In a drone motor turning at 30,000 rpm, this piece carries the rotor bell and the propeller; heights are from the motor's foot. Two bearings of 4 mm bore sit at 0.5 to 4.5 and 9 to 13 mm, with inner rings 5.6 mm and outer rings 6.0 mm across at their facing edges; the bell's hub has a 5.5 mm bore from 14.6 to 17.5 mm, and on it stands a propeller hub 6.5 mm high with a 5.0 mm bore, under an M5 nut 6 mm high. An M2.5 screw, a 0.5 mm washer and an O-ring of 1.0 mm cord hold the rotor from below. The propeller pulls up with 15 N, and the nut must clamp hard enough to pass 0.18 N m by friction. Dusty air; 1,600 a year.

Everything that must run true sits on one axis here, so the shaft is turned from stainless 420, hardened, and ground on its three seats: the 4.0 mm journal, the 5.53 mm bell seat and a 4.97 mm land. The land centres the propeller, which a thread would do badly.

The nut draws a 7 mm collar up against the bell, so bell and propeller are squeezed together and friction carries the torque. Under the collar a 5.4 mm nose touches only the bearing's inner ring.

The lower end stops 0.8 mm below the bearing, which squeezes the 1.0 mm O-ring and takes up end play. The propeller's pull also bears on that ring, so the rotor may rise slightly under thrust. It is tapped M2.5, 6 mm deep.

A 2.2 mm hole, 8 mm deep, lightens the threaded end. About 8.9 mm² is left at the thread's root, so 1 kN of nut force gives 113 MPa.

The part in CadQuery (millimetres):

```python
"""Motor shaft. The propeller nut draws the collar up against the bell; the nose under the collar rests on the upper bearing."""

import cadquery as cq

M25 = 2.5
M5 = 5.0
M25_CORE = 2.05
TUBE_H = 13.0
BEARING_BORE = 4.0
BELL_CEILING = 14.6
SEAT_Z = 17.5
BELL_HUB_BORE = 5.5
SHAFT_PRESS = 0.03
SHAFT_END, SHAFT_TOP, SHAFT_COLLAR_D, SHAFT_NOSE_D, SHAFT_NOSE_H = -0.3, 30.5, 7.0, 5.4, 0.5
LAND_D, SHAFT_SEAT_TOP, SHAFT_THREAD_END = 4.97, SEAT_Z - 0.2, SEAT_Z + 5  # the M5 stud's plain land centres the propeller
SHAFT_HOLLOW_D, SHAFT_HOLLOW_L, SHAFT_TAP_L = 2.2, 8.0, 6.0
LEAD_IN = 0.3


def turned(profile):
    """The solid that a half section of (radius, z) sweeps about z."""
    return cq.Workplane("XZ").polyline(profile).close().revolve(360, (0, 0, 0), (0, 1, 0))


journal_r, seat_r, collar_z = BEARING_BORE / 2, (BELL_HUB_BORE + SHAFT_PRESS) / 2, TUBE_H + SHAFT_NOSE_H
shaft = (
    turned([(0, SHAFT_END), (journal_r - 0.2, SHAFT_END), (journal_r, SHAFT_END + 0.2), (journal_r, TUBE_H), (SHAFT_NOSE_D / 2, TUBE_H), (SHAFT_NOSE_D / 2, collar_z), (SHAFT_COLLAR_D / 2, collar_z),
            (SHAFT_COLLAR_D / 2, BELL_CEILING), (seat_r, BELL_CEILING), (seat_r, SHAFT_SEAT_TOP - LEAD_IN), (LAND_D / 2, SHAFT_SEAT_TOP), (LAND_D / 2, SHAFT_THREAD_END), (M5 / 2, SHAFT_THREAD_END),
            (M5 / 2, SHAFT_TOP - 0.5), (M5 / 2 - 0.5, SHAFT_TOP), (0, SHAFT_TOP)])
    .faces(">Z").workplane(origin=(0, 0, 0))
    .hole(SHAFT_HOLLOW_D, SHAFT_HOLLOW_L)
    .faces("<Z").workplane(origin=(0, 0, 0))
    .cboreHole(M25_CORE, M25, SHAFT_TAP_L, SHAFT_TAP_L + 1.2)
)

result = shaft
```
